- Datum: the glue valve's underside and centreline; heights in mm, with the head at its starting height.
- The plate joins the valve to a carriage on a bridge over a conveyor, and lets the operator set the tips' height.
- Valve, in front: a flat face 30 wide from 33 to 73, with two M4 threads 18 apart at 47. Its cap's flange and screw heads reach 81.
- Carriage, behind: a channel 40 wide and 3 deep, from 101 to 131, with two M6 threads 26 apart at 123.
- Travel: 22 down, 28 up, then locked.
- An M5 screw hangs in the carriage, 5 behind the channel's floor. It turns without moving endways and reaches down to 31. Its collar nut ends at 94.7.
- Corner brackets under the bridge begin 12 behind the channel's floor.
- Valve and fittings weigh about 0.6 kg.
- Splashes of water-based glue; 12 needed a year.

The plate has to slide 50 mm without twisting, hang on a screw, and clamp. It is 39.9 wide in the 40 channel, so the cheeks keep it upright.

Two slots, 56 × 6.2, give the M6 clamp screws their 50 of travel. They start at 92, above the flange of the valve's cap, so the screw heads stay within reach at every height.

A rib on the back is the height screw's nut, 10 mm of M5 thread. Its top is at 66, so with the head fully up it stands at 94, 0.7 under the collar nut. Fully down, its underside is at 34 and the screw still fills the thread. The rib stands out 10.5, which leaves 3 of metal behind the thread and clears the corner brackets by 1.5.

The valve's screws enter from behind, in counterbores 3 deep, which let 12 mm screws reach 7 into the valve.

Milling plate and rib from one piece of 6061 avoids a joint in the height setting. With only about 6 N to carry, aluminium is enough; it is anodised against the wet glue.

CAD program (FreeCAD, mm):

```python
"""Head plate. The valve bears on x = 0; heights are the valve's. The rib on its back is the height screw's nut."""

import FreeCAD as App
import Part
from FreeCAD import Vector

GRID = 30
FOOT_BAR_Z = 113
LEG_Z, LEG_L = FOOT_BAR_Z + GRID / 2, 600
RAIL_H = 70
AXIS_Z = LEG_Z + LEG_L + RAIL_H / 2
RAIL_TOP = AXIS_Z + RAIL_H / 2
BRIDGE_H = 200
BRIDGE_Z = RAIL_TOP + BRIDGE_H + GRID / 2
HEAD_DOWN = 22
HEAD_UP = 28
HEAD_PLATE_W, HEAD_PLATE_T, HEAD_PLATE_Z0, HEAD_PLATE_Z1 = 40, 8, 925, 1050
HEAD_SCREW_Y = 13
HEAD_SCREW_Z = 7
CARRIAGE_T = 10
CARRIAGE_PLAY = 0.1
HEIGHT_THREAD = 5
RIB_Z = 56
RIB_H = 10
RIB_OUT = 10.5
VALVE_Z = 897
MOUNT_Y, MOUNT_Z, MOUNT_SINK, MOUNT_SINK_D = 9, 47, 3, 8
CLEAR = {3: 3.4, 4: 4.5, 5: 5.5, 6: 6.6, 8: 9}
X, Z = Vector(1, 0, 0), Vector(0, 0, 1)
SIDES = (-1, 1)


def slot(y, z, length, width):
    """An upright slot through the plate, centred on y and z."""
    r = width / 2
    low, high = z - length / 2 + r, z + length / 2 - r
    a, b = Vector(0, y - r, low), Vector(0, y + r, low)
    c, d = Vector(0, y + r, high), Vector(0, y - r, high)
    outline = Part.Wire([
        Part.Arc(a, Vector(0, y, low - r), b).toShape(),
        Part.LineSegment(b, c).toShape(),
        Part.Arc(c, Vector(0, y, high + r), d).toShape(),
        Part.LineSegment(d, a).toShape(),
    ])
    return Part.Face(outline).extrude(X * HEAD_PLATE_T)


wide = HEAD_PLATE_W - CARRIAGE_PLAY
plate = Part.makeBox(HEAD_PLATE_T, wide, HEAD_PLATE_Z1 - HEAD_PLATE_Z0,
                     Vector(0, -wide / 2, HEAD_PLATE_Z0 - VALVE_Z))
corners = [e for e in plate.Edges if e.BoundBox.XLength > HEAD_PLATE_T / 2]
plate = plate.makeFillet(3, corners)

rib = Part.makeBox(RIB_OUT, wide, RIB_H, Vector(HEAD_PLATE_T, -wide / 2, RIB_Z))
plate = plate.fuse(rib).removeSplitter()

cuts = [Part.makeCylinder(HEIGHT_THREAD / 2, RIB_H, Vector(HEAD_PLATE_T + CARRIAGE_T / 2, 0, RIB_Z), Z)]
for side in SIDES:
    cuts.append(slot(side * HEAD_SCREW_Y, BRIDGE_Z + HEAD_SCREW_Z - VALVE_Z + (HEAD_DOWN - HEAD_UP) / 2,
                     HEAD_DOWN + HEAD_UP + 6, 6.2))
    cuts.append(Part.makeCylinder(CLEAR[4] / 2, HEAD_PLATE_T, Vector(0, side * MOUNT_Y, MOUNT_Z), X))
    cuts.append(Part.makeCylinder(MOUNT_SINK_D / 2, MOUNT_SINK,
                                  Vector(HEAD_PLATE_T - MOUNT_SINK, side * MOUNT_Y, MOUNT_Z), X))
for tool in cuts:
    plate = plate.cut(tool)

result = plate
Part.show(result)
```
